Wanted: the tyre for a pool robot's wheel, 160,000 a year. It must grip wet tile and liner on floors and walls, and leave no marks. Take z from the wheel's inner face along its axis. The axle is 105 mm above the floor, and there is room from z 0 to 40. The rim is a drum of 91 mm radius with a flange of 97.3 mm radius from z 2.6 to 5. From there to z 35 stand 30 equal ribs, 2.8 mm wide at the flange and 2 mm at z 35, whose tops fall from 97.2 to 96.8 mm radius. Behind the flange the drum is free. The wheel may put 8 N m through the tyre in either direction. Dealers replace it by hand, without glue. Chlorine, sun and sand.

The tyre has to stay on without glue and take 8 N m both ways, so friction alone won't do. I mould it in TPU, which resists abrasion and is soft enough to stretch over the rim and strip out of the mould. It must be a polyether grade, since warm water breaks down the polyester kind, with a UV stabiliser, and light grey, since carbon black can mark a liner.

Its bore is 96.8 mm in radius, so it is stretched by 0.2 mm on average over the ribs. Thirty keys reach in between the ribs to 94.6 mm, set alternately against one side and the other, so fifteen drive in each direction: 8 N m at 96 mm is 83 N, under 6 N a key. Each key is notched for the flange and ends in a barb behind it, which stops the tyre walking off. At the outer end a 3 mm lip covers the ribs.

The tread is 38 mm wide and crowned. A centre rib runs at the full 105 mm, and the mould parts along it. Scallops and pairs of cross bars, 18 of each, stand 1 mm or more lower, except for a 5 mm round pad in the middle of each scallop.

Two short bars run out from each scallop toward the tyre's sides, 36 in all, and that mould is why they join it. With a groove of only 1.9 mm between bar and scallop, the steel in it would have to pass 2 mm of square-sided bar on its way out, with the core still behind the tread; that can tear the bar.

The model, in CadQuery:

```python
"""Tyre."""

import math
import cadquery as cq

WHEEL_R = 105
TYRE_W = 38


def tan(angle):
    return math.tan(math.radians(angle))


SIDES = (-1, 1)
RIM_R, TYRE_LIP = 91, 3
RIM_FLANGE = (2.6, 5)
RIM_RIBS = 30
RIM_RIB = 2.8
TYRE_BORE, TYRE_KEY = 96.8, (2.2, 5)  # stretched 0.2 onto the ribs; each key ends in a barb behind the rim's flange
TREAD_R, TREAD_CELLS, SCALLOP, RIB_PAIR, DIMPLE = 101.5, 18, (12, 9), 10, (3, 0.6)
FIT = 0.1


def around(part, count, start=0.0):
    """Copies of the part, evenly spaced about z from the start angle."""
    shape = part.val()
    return cq.Workplane().newObject(
        [shape.rotate(cq.Vector(0, 0, 0), cq.Vector(0, 0, 1), start + k * 360 / count) for k in range(count)]
    )


middle, crown, fall, (near, far), top = TYRE_W / 2, 1.6, 3.3, RIM_FLANGE, TYRE_W - TYRE_LIP


def tread(r):
    """All inside the crowned face of that radius."""
    return (
        cq.Workplane("XZ")
        .moveTo(r - fall, 0)
        .threePointArc((r, middle), (r - fall, TYRE_W))
        .lineTo(TREAD_R - 3, TYRE_W)
        .lineTo(TREAD_R - 3, 0)
        .close()
        .revolve(360, (0, 0, 0), (0, 1, 0))
    )


radial, step = cq.Plane(origin=(TREAD_R - 6, 0, middle), xDir=(0, 1, 0), normal=(1, 0, 0)), 360 / TREAD_CELLS
bars = (
    cq.Workplane(radial)
    .pushPoints([(-RIB_PAIR / 2, 0), (RIB_PAIR / 2, 0)])
    .slot2D(TYRE_W - 5, 3, 90)
    .extrude(12)
    .intersect(tread(WHEEL_R - 1.2))
)
scallop = (
    cq.Workplane(radial)
    .ellipse(*SCALLOP)
    .extrude(12)
    # its ends are the short bars; a groove before them would trap the mould's steel
    .union(cq.Workplane(radial).slot2D(TYRE_W - 5, 2.4, 90).extrude(12))
    .intersect(tread(WHEEL_R - 1))
    .union(cq.Workplane("YZ", origin=(TREAD_R, 0, middle)).circle(5 / 2).extrude(WHEEL_R - 0.05 - TREAD_R))
)
depth = DIMPLE[1] + 0.2
dimple = cq.Workplane(
    obj=cq.Solid.makeCone(
        DIMPLE[0] / 2,
        DIMPLE[0] / 2 - depth * tan(35),
        depth,
        cq.Vector(WHEEL_R + 0.2, 0, middle),
        cq.Vector(-1, 0, 0),
    )
)

outline = (
    cq.Workplane("XY")
    .moveTo(TREAD_R - crown, 0)
    .threePointArc((TREAD_R, middle), (TREAD_R - crown, TYRE_W))
    .lineTo(RIM_R, TYRE_W)
    .lineTo(RIM_R, top)
    .lineTo(TYRE_BORE, top)
    .lineTo(TYRE_BORE, 0.8)
    .lineTo(TYRE_BORE + 0.8, 0)
    .close()
)
section = cq.Sketch().face(outline.val()).vertices(">X").fillet(1.8)
tyre = cq.Workplane("XZ").placeSketch(section).revolve(360, (0, 0, 0), (0, 1, 0))
belt = (
    cq.Workplane("XZ")
    .polyline([
        (TREAD_R - 1, middle - 4),
        (WHEEL_R - 1.8, middle - 4),
        (WHEEL_R - 1.8, middle - 1.6),
        (WHEEL_R, middle - 1.2),
        (WHEEL_R, middle + 1.2),
        (WHEEL_R - 1.8, middle + 1.6),
        (WHEEL_R - 1.8, middle + 4),
        (TREAD_R - 1, middle + 4),
    ])
    .close()
    .revolve(360, (0, 0, 0), (0, 1, 0))
)
tyre = tyre.union(belt)

tip, root = TYRE_BORE - TYRE_KEY[0], TYRE_BORE + 1
key = [
    (root, 0),
    (tip + 1.2, 0),
    (tip, 1.2),
    (tip, near - FIT),
    (root - 0.5, near - FIT),
    (root - 0.5, far),
    (tip, far),
    (tip, top),
    (root, top),
]
keys = [
    cq.Workplane("XZ").workplane(offset=way * RIM_RIB / 2).polyline(key).close().extrude(way * TYRE_KEY[1])
    for way in SIDES
]
for k in range(2):
    tyre = tyre.union(around(keys[k], RIM_RIBS // 2, (k + 0.5) * 360 / RIM_RIBS))  # the rim's ribs drive it by these keys
tyre = tyre.union(around(scallop, TREAD_CELLS))
tyre = tyre.union(around(bars, TREAD_CELLS, step / 2))
tyre = tyre.cut(around(dimple, TREAD_CELLS))

result = tyre
```
